When a robotic hand carries a bag or a tool case, the handle lies on a soft pad on each finger's first segment. We need that pad.

It sits on a flat about 9 mm wide, on a finger 11 mm wide. Take this flat as height zero and the pad's wrist end as z = 0. A wall of the finger's cover stands at z = -0.2, and the flat ends at z = 11.8, where the surface starts to fall away. The pad may overhang it as far as z = 13.5; the bent fingertip comes close beyond that. A nylon block stands up out of the flat on the centre line: 5 mm wide, from z = 1.4 to 12.2, and 2.6 mm high. It is there to hold the pad. A groove 2.4 mm wide runs through it lengthwise, open at both ends and up to 1.4 mm above the flat; a link and a spring move in it. A slot 1 mm wide crosses the block's top and long sides at z = 2.8 and holds the spring's pin.

The worst pull is 122.5 N, standing still, and handles may also drag along or across the finger. Expect skin grease and a little machine oil, indoors. Four a hand, 12,000 a year.

Oil and skin grease rule out natural rubber, so the pad is nitrile, compression moulded in one piece.

It covers the flat with a small overhang: 13.4 mm long and 9.6 mm wide. Spread over all of that, the pull gives 122.5 / (13.4 × 9.6), about 1 MPa. But the overhang bears nothing, and the rubber is thinnest, and so stiffest, over the block. If the block's top, less its slot, took the whole pull, the mean pressure there would be 122.5 / (5 × 9.8), about 2.5 MPa. Nitrile stands that too, though it squashes a good deal. The top is a full dome 5.6 mm high whose ends fall away over 3.5 mm, so that a handle rolls on and off without catching an edge.

The underside has a socket for the nylon block, with 0.03 mm of play for adhesive. The pad is bonded over the block's top and all four sides. A dragging handle then pushes rubber against the block's walls and doesn't peel a flat joint. The adhesive goes on thinly and stays off the groove's two mouths and the middle of the slot, so that none reaches the link or the spring. About 3 mm of rubber remains over the middle of the block and 2.3 mm at each long side. The ends are thinner: 1.4 mm toward the wrist and 1.2 mm toward the fingertip, falling to about 1.0 and 0.8 mm beside the block's top edge. The socket's slight draft lets the core out.

The model, in FreeCAD:

```python
"""Finger pad. It stands on the flat at y = 0, with its height along y and its wrist end at z = 0.
The constants are measured on the finger, where the flat lies at y = 2.8 and the pad's wrist end at z = 17.8."""

import math
import FreeCAD as App
import Part
from FreeCAD import Vector

SECTOR_W = 5
PLATE_PALM = 2.8
PAD_Z, PAD_W, PAD_H = (17.8, 31.2), 9.6, 5.6
CARRIER_Y = (-1.1, 5.4)
CARRIER_Z = (19.2, 30)
PEGS = ((0.3, 21.4), (0.3, 28))


def polar(r, angle, centre=(0, 0)):
    return (centre[0] + r * math.cos(math.radians(angle)), centre[1] + r * math.sin(math.radians(angle)))


def corners(centres, r, y):
    """A rectangle at y with corners of radius r round centres (x, z), from the low corner anticlockwise."""
    arcs = []
    for k, centre in enumerate(centres):
        spots = [polar(r, 180 + 90 * k + turn, centre) for turn in (0, 45, 90)]
        arcs.append([Vector(x, y, z) for x, z in spots])
    edges = []
    for arc, following in zip(arcs, arcs[1:] + arcs[:1]):
        edges.append(Part.Arc(*arc).toShape())
        edges.append(Part.LineSegment(arc[2], following[0]).toShape())
    return Part.Wire(edges)


def drafted(x0, x1, z0, z1, r, y0, y1, draft):
    """A rounded rectangle at y0, drawn to y1 with draft."""
    centres = [(x0 + r, z0 + r), (x1 - r, z0 + r), (x1 - r, z1 - r), (x0 + r, z1 - r)]
    by = abs(y1 - y0) * math.tan(math.radians(draft))
    return Part.makeLoft([corners(centres, r, y0), corners(centres, r - by, y1)], True, True)


def spline(points, start, end):
    """A smooth cubic curve through points at parameters 0, 1, 2..., with the given end derivatives."""
    last = len(points) - 1
    poles = [points[0], points[0] + start * (1 / 3), *points[1:-1], points[-1] - end * (1 / 3), points[-1]]
    for _ in range(60):
        for i in range(1, last):
            a = 1 / 4 if i == 1 else 1 / 6
            c = 1 / 4 if i == last - 1 else 1 / 6
            poles[i + 1] = (points[i] - poles[i] * a - poles[i + 2] * c) * (1 / (1 - a - c))
    curve = Part.BSplineCurve()
    curve.buildFromPolesMultsKnots(poles, [4] + [1] * (last - 1) + [4], [float(k) for k in range(last + 1)], False, 3)
    return curve


def cross_section(z, half, high, power, slope):
    """The outline across Z at z: half the width at the flat, high, as full as power. The sides lean in by slope."""
    lean = min(slope * high, 0.6 * half)
    fine = []
    for k in range(401):
        t = k * math.pi / 400
        r = abs(math.sin(t)) ** (2 / power) if 0 < k < 400 else 0
        fine.append(Vector((half - lean * r) * math.copysign(abs(math.cos(t)) ** (2 / power), math.cos(t)), high * r, z))
    run = [0]
    for a, b in zip(fine, fine[1:]):
        run.append(run[-1] + (b - a).Length)
    points, i = [fine[0]], 0
    for k in range(1, 12):
        s = run[-1] * k / 12
        while run[i + 1] <= s:
            i += 1
        points.append(fine[i] + (fine[i + 1] - fine[i]) * ((s - run[i]) / (run[i + 1] - run[i])))
    points.append(fine[-1])
    ways = [Vector(-lean, way * high, 0).normalize() * (run[-1] / 12) for way in (1, -1)]
    return Part.Wire([spline(points, *ways).toShape(), Part.LineSegment(points[-1], points[0]).toShape()])


def rounded(z, high, depth):
    """Rows (z, height) that close an end over depth as a barrel."""
    return [(z + depth * (1 - math.sqrt(1 - f * f)), high * f)
            for f in (0.12, 0.2, 0.3, 0.4, 0.5, 0.6, 0.7, 0.8, 0.87, 0.93, 0.97, 0.99, 1)]


def even(rows, count):
    """Rows at even steps, on curves that pass through the given ones and never overshoot them."""
    steps = [math.hypot(b[0] - a[0], b[1] - a[1]) for a, b in zip(rows, rows[1:])]
    rates = [[(v - u) / h for u, v in zip(a, b)] for a, b, h in zip(rows, rows[1:], steps)]
    slopes = [rates[0], *([2 * p * q / (p + q) if p * q > 0 else 0 for p, q in zip(a, b)] for a, b in zip(rates, rates[1:])), rates[-1]]
    out = []
    for i in range(count):
        s, k = i * sum(steps) / (count - 1), 0
        while k < len(steps) - 1 and s > steps[k]:
            s, k = s - steps[k], k + 1
        t, h = s / steps[k], steps[k]
        out.append([(1 + 2 * t) * (1 - t) ** 2 * a + t * (1 - t) ** 2 * h * p + t * t * (3 - 2 * t) * b + t * t * (t - 1) * h * q
                    for a, b, p, q in zip(rows[k], rows[k + 1], slopes[k], slopes[k + 1])])
    return out


def pad_socket(play=0.03):
    """The room for the upper half of the nylon block, drafted up from the pegs that hold it in the finger."""
    socket = drafted(-SECTOR_W / 2 - play, SECTOR_W / 2 + play, CARRIER_Z[0] - play, CARRIER_Z[1] + play, 0.5 + play,
                     PEGS[0][0], CARRIER_Y[1] + play, 0.5)
    return socket.translated(Vector(0, -PLATE_PALM, -PAD_Z[0]))


def make_finger_pad():
    length = PAD_Z[1] - PAD_Z[0]
    rows = rounded(0, PAD_H, 3.5) + [(length / 2, PAD_H)] + rounded(length, PAD_H, -3.5)[::-1]
    slope = math.tan(math.radians(1.5))
    sections = [cross_section(z, PAD_W / 2, high, 3, slope) for z, high in even(rows, 24)]
    dome = Part.makeLoft(sections, True, False, False, 8)
    return dome.cut(pad_socket())  # it is bonded over the nylon block's top and sides


result = make_finger_pad()
Part.show(result)
```
